This is the outer layer of a forearm sleeve. It backs eight air pouches so that they push inward, not outward.

Datum: wrist edge x = 0, on the arm's axis; angles from the middle of the array.
- The layer beneath has an outer radius of 22.3 mm at x = 0, growing 0.092 mm per mm; sleeve length 188 mm
- Pouches 29 mm across and 8.3 mm high, at x = 40, 77, 114 and 151, at ±38.8°, ±35.4°, ±32.5° and ±30.1°
- A neck 9.5 mm wide and 6.8 mm high joins each pair over the middle
- A 6.4 mm stub leaves each pouch's far side, to a hose fitting 24 mm round the arm from the pouch's centre
- Four 3 mm hoses run along each side to the elbow edge
- Up to 40 N outward from each pouch
- Four 25 mm straps, one at each station, are sewn to the outside of this layer and close it behind the arm
- Must flex between stations, open behind the arm, and survive sweat and washing
- 20 a year

The layer has to be stiff behind the pouches and flexible between them. I use a 1.2 mm knit with fusible yarn only in the four bands that carry the pouches, stretched over a heated former until that yarn fuses, then cooled. One blank then has both behaviours, without hard inserts.

Each pair gets a dumbbell-shaped cap. Its ends are 31.2 mm across inside, which leaves 1.1 mm round a pouch, and 8.4 mm high, so the pouch bears on the crown almost at once. The waist is 9.7 mm wide and centres the 9.5 mm neck. Beyond each pouch the cap narrows to a tent over the stub. The flanks lean by 4° or more, so the knit lifts off the former, and the shoulders are round because knit puckers in a sharp corner.

Grooves 1.1 mm deep between the bands let the sleeve bend. Raised channels along both sides hold the hoses. The long edges end 23 mm behind the arm's axis, which leaves the back open for dressing. The straps then close it and hold the caps against the pouches' push, which this layer can't do alone while its back is open.

The model, in build123d:

```python
"""Outer knit. Knitted in zones and heat-set on a former. Only the four bands with their caps hold a fusible strand, so they alone set stiff."""

from itertools import pairwise
from math import atan, cos, degrees, exp, hypot, radians, sin, sqrt, tan
from build123d import *

LENGTH = 188
PITCH = 37
STATIONS = [40 + PITCH * k for k in range(4)]
WRIST_R, TAPER = 21.3, 0.092  # the skin's radius at the wrist edge, and its growth for each mm
SLANT = degrees(atan(TAPER))
ROW_ARC = 24  # from the middle of the array to a pouch's centre, over the caps
CHAMBER_D = 25
CHAMBER_RIM = 4.3
POUCH_WALL = 2
POUCH_H = CHAMBER_RIM + 2 * POUCH_WALL
NECK_W = 9.5
STUB_D = 6.4
ELBOW_ARC = 24
INNER_T, OUTER_T = 1, 1.2
OPENING = 23  # the outer knit's long edges lie this far behind the arm's axis
SEAMS = [x - PITCH / 2 for x in STATIONS] + [STATIONS[-1] + PITCH / 2]
GROOVE_W, GROOVE_DEPTH, CUFF_STEP = 2.2, 1.1, 5  # each flank of a flex strip, and the rise to the elbow cuff
STAND_OFF = [(0, 6), (SEAMS[0], 2.2), (STATIONS[0], GROOVE_DEPTH), (SEAMS[-1], GROOVE_DEPTH), (SEAMS[-1] + CUFF_STEP, 3.2), (LENGTH, 3.2)]
CUFF_SAG = 3  # the wrist cuff hangs loose
EARS = [(0, 122, 7.5), (LENGTH, 118, 6.5)]  # cuff corners that stand up: x, angle, height
EAR_L, EAR_W = 15, 13
CHANNEL_H, CHANNEL_WAVE, CHANNEL_SKIRT = [(STATIONS[0], 5), (STATIONS[-1], 6.8)], 0.8, 8  # it swells as the hoses gather
CAP_R, CAP_H, CAP_EDGE, CAP_DRAFT, CAP_DISH, CAP_FOOT = 15.6, POUCH_H + 0.1, 2.6, 4, 0.5, 0.9
WAIST_W, TENT_W, TENT_SLOPE, BLEND = NECK_W + 0.2, STUB_D + 1, 38, 2
CAP_DROP = [(-40, 0.6), (-16, 0.6), (-12, 0), (13, 0), (22, 1.3), (25, 2.4), (28, 5)]  # from a cap's centre outward, and how far the crown falls
NECK_RIBS, RIB_PITCH, FURROW_W, FURROW_DEPTH = 6, 2.2, 1, 0.35  # the rib knit over each waist
CREASE_OFF, CREASE_CLEAR, CUFF_LINE, CUFF_WRAP = 3, 12, SEAMS[0] - 1.5, 116  # the creases beside each flex strip, which end short of the caps, and the one round the wrist cuff
ROLL = 21.5


def skin(x):
    return WRIST_R + TAPER * x


def floor(x):
    """Radius of the inner knit's outer face, on which pouches and hoses lie."""
    return skin(x) + INNER_T


def spot(x, angle, r):
    return Vector(x, r * sin(radians(angle)), r * cos(radians(angle)))


def seat(x, angle):
    """A frame on the inner knit: x along the sleeve, z away from the skin."""
    return Rot(-angle, 0, 0) * Pos(x, 0, floor(x)) * Rot(0, -SLANT, 0)


def placed(frame, *point):
    return (frame * Pos(*point)).position


def aimed(frame, *way):
    return placed(frame, *way) - frame.position


def between(rows, x):
    for (x0, a), (x1, b) in pairwise(rows):
        if x <= x1:
            break
    return a + (b - a) * min(max((x - x0) / (x1 - x0), 0), 1)


def eased(t):
    t = min(max(t, 0), 1)
    return t * t * (3 - 2 * t)


def blended(a, b):
    return max(a, b) + max(BLEND - abs(a - b), 0) ** 2 / (4 * BLEND)


def row_angle(x):
    return degrees(ROW_ARC / (floor(x) + POUCH_H + OUTER_T))


def beyond(x, arc):
    """The angle that lies so far outward from a pouch's centre."""
    return row_angle(x) + degrees(arc / (floor(x) + POUCH_H / 2))


def former_radius(x, angle):
    """The inside of the outer knit, without the caps: cuffs, bands, flex strips and hose channels."""
    r, high = floor(x), between(STAND_OFF, x)
    inside, outside = beyond(max(x, STATIONS[0]), ELBOW_ARC), beyond(STATIONS[0], ELBOW_ARC)
    skirt = degrees(CHANNEL_SKIRT / r)
    wide = between([(STATIONS[1], 2.2), (STATIONS[2], 1.1)], x) if angle > 0 else 1.1
    channel = eased((abs(angle) - inside) / skirt + 1.15) * eased((outside - abs(angle)) / (wide * skirt) + 1.1)
    channel *= eased((x - SEAMS[0]) / (PITCH * 0.4)) * eased((LENGTH - x) / (LENGTH - SEAMS[-1]))
    high += channel * (between(CHANNEL_H, x) + CHANNEL_WAVE * cos(radians(360 * (x - STATIONS[0] - 3) / PITCH)) - high)
    high -= sum(GROOVE_DEPTH * max(1 - abs(x - seam) / GROOVE_W, 0) for seam in SEAMS[1:])
    high += sum(h * max(1 - (at - x if at else x) / EAR_L, 0) ** 2 * exp(-(((angle - turn) / EAR_W) ** 2)) for at, turn, h in EARS)
    return r + high - CUFF_SAG * max(1 - x / STATIONS[0], 0) * cos(radians(angle - 90 - ROLL))


def knit_spot(x, angle, out):
    """A point of the former, or so far outside it."""
    r = former_radius(x, angle)
    lean = (former_radius(x, angle + 0.5) - former_radius(x, angle - 0.5)) / radians(1) / r
    flare = (former_radius(x + 0.5, angle) - former_radius(x - 0.5, angle)) * (not EAR_L < x < SEAMS[-1] + 1)
    return spot(x, angle, r + out * hypot(1, lean, flare))


def knit_section(x, out):
    points = [knit_spot(x, angle, out) for angle in range(-168, 169, 4)]
    return Wire([Edge.make_spline(points, parameters=list(range(len(points)))), Edge.make_line(points[-1], points[0])])


def cap_curves(x, angle, out):
    """Across a dumbbell: flared feet, drafted flanks, round shoulders and a dished crown."""
    turn = radians(abs(angle) - row_angle(x))
    arc = turn * (floor(x) + POUCH_H / 2)
    crown = CAP_H - between(CAP_DROP, arc)

    def half_width(inset, high):
        y, r = (floor(x) + max(high, POUCH_H / 2)) * sin(turn), CAP_R - inset
        disc = sqrt(r * r - y * y) if abs(y) < r else 0
        if turn < 0:
            return blended(disc, WAIST_W / 2 - inset)
        slope = radians(TENT_SLOPE)
        tent = disc if y < r * sin(slope) else (r - y * sin(slope)) / cos(slope)
        return blended(tent, TENT_W / 2 - inset)

    def flank(way):
        at = x + way * half_width(CAP_EDGE / 4, 0)
        knee = former_radius(at, angle) - floor(at) + CAP_FOOT
        start = min(blended(10 * (knee - crown + CAP_EDGE) / CAP_EDGE, CAP_DRAFT / 6) * 6, 50)  # where the shoulder's arc begins
        levels = [(CAP_EDGE - (CAP_EDGE + out) * cos(radians(a)), crown - CAP_EDGE + (CAP_EDGE + out) * sin(radians(a))) for a in (start, start / 2 + 45, 90)]
        drop, toe = max(levels[0][1] - knee - out * tan(radians(22.5)), 0.2), CAP_FOOT + out + 1
        inset, high = levels[0][0] - drop * tan(radians(start)), levels[0][1] - drop
        return [placed(seat(x, angle), way * half_width(*level), 0, level[1]) for level in [(inset - toe, -4), (inset - toe, high - toe), (inset, high), *levels]]

    left, right = flank(-1), flank(1)
    middle = placed(seat(x, angle), 0, 0, crown + out - CAP_DISH * max(1 - (arc / (CHAMBER_D / 2)) ** 2, 0) ** 2)
    curves = [Edge.make_spline(points, parameters=[0, 1, 2]) for points in (left[3:], [left[5], middle, right[5]], right[:2:-1])]
    curves += [Edge.make_bezier(*points) for points in (right[3:0:-1], left[1:4])]  # the knit would pucker in a sharp corner
    return [*curves, *(Edge.make_line(*ends) for ends in pairwise([*right[1::-1], *left[:2]]))]


def knit_body(out, past):
    """The heat-setting former (out = 0), or the knit's outside; it runs on past both ends."""
    breaks = [-past, SEAMS[0], *(seam + d for seam in SEAMS[1:] for d in (-GROOVE_W, 0, GROOVE_W if seam < SEAMS[-1] else CUFF_STEP)), LENGTH + past]
    zones = []
    for x0, x1 in pairwise(breaks):
        count = max(round((x1 - x0) / 4.5), 1)
        zones.append(Solid.make_loft([knit_section(x0 + (x1 - x0) * i / count, out) for i in range(count + 1)]))
    caps = []
    for x in STATIONS:
        reach = beyond(x, CAP_DROP[-1][0])
        caps.append(Solid.make_loft([Wire(cap_curves(x, reach * i / 30, out)) for i in range(-30, 31)]))
    with BuildPart() as body:
        add(zones[0].fuse(*zones[1:], glue=True))
        add(caps)
    return body.part


def furrow(x, n):
    """One of the furrows of the rib knit that run across a waist."""
    angle = degrees(RIB_PITCH * (n - (NECK_RIBS - 1) / 2) / (floor(x) + CAP_H))
    left, crown, right = cap_curves(x, angle, OUTER_T + FURROW_W / 2 - FURROW_DEPTH)[:3]
    away = aimed(seat(x, angle), FURROW_W, 0, 0)
    with BuildPart() as line:
        with BuildLine() as path:
            Spline(left @ 0 - away, left @ 0.4, left @ 0.8, crown @ 0.2, crown @ 0.5, crown @ 0.8, right @ 0.2, right @ 0.6, right @ 1 + away)
        with BuildSketch(Plane(path.line @ 0, z_dir=path.line % 0)):
            Circle(FURROW_W / 2)
        sweep()
    return line.part


def crease(x, reach):
    """Where a stiff band meets a softer zone of the knit; it runs round the arm, so far to each side of the middle."""
    count = max(round(reach / 4), 4)
    with BuildPart() as line:
        with BuildLine() as path:
            Spline([knit_spot(x, reach * i / count, OUTER_T + FURROW_W / 2 - FURROW_DEPTH * (1 if abs(i) < count else -1)) for i in range(-count, count + 1)])
        with BuildSketch(Plane(path.line @ 0, z_dir=path.line % 0)):
            Circle(FURROW_W / 2)
        sweep()
    return line.part


lines = [furrow(x, n) for x in STATIONS for n in range(NECK_RIBS)] + [crease(CUFF_LINE, CUFF_WRAP)]
lines += [crease(x + way * (PITCH / 2 - CREASE_OFF), beyond(x, -CREASE_CLEAR)) for x in STATIONS for way in (-1, 1)]
with BuildPart() as knit:
    add(knit_body(OUTER_T, 0))
    add(lines, mode=Mode.SUBTRACT)
    add(knit_body(0, 1), mode=Mode.SUBTRACT)
    split(bisect_by=Plane.XY.offset(-OPENING))

result = knit.part
```
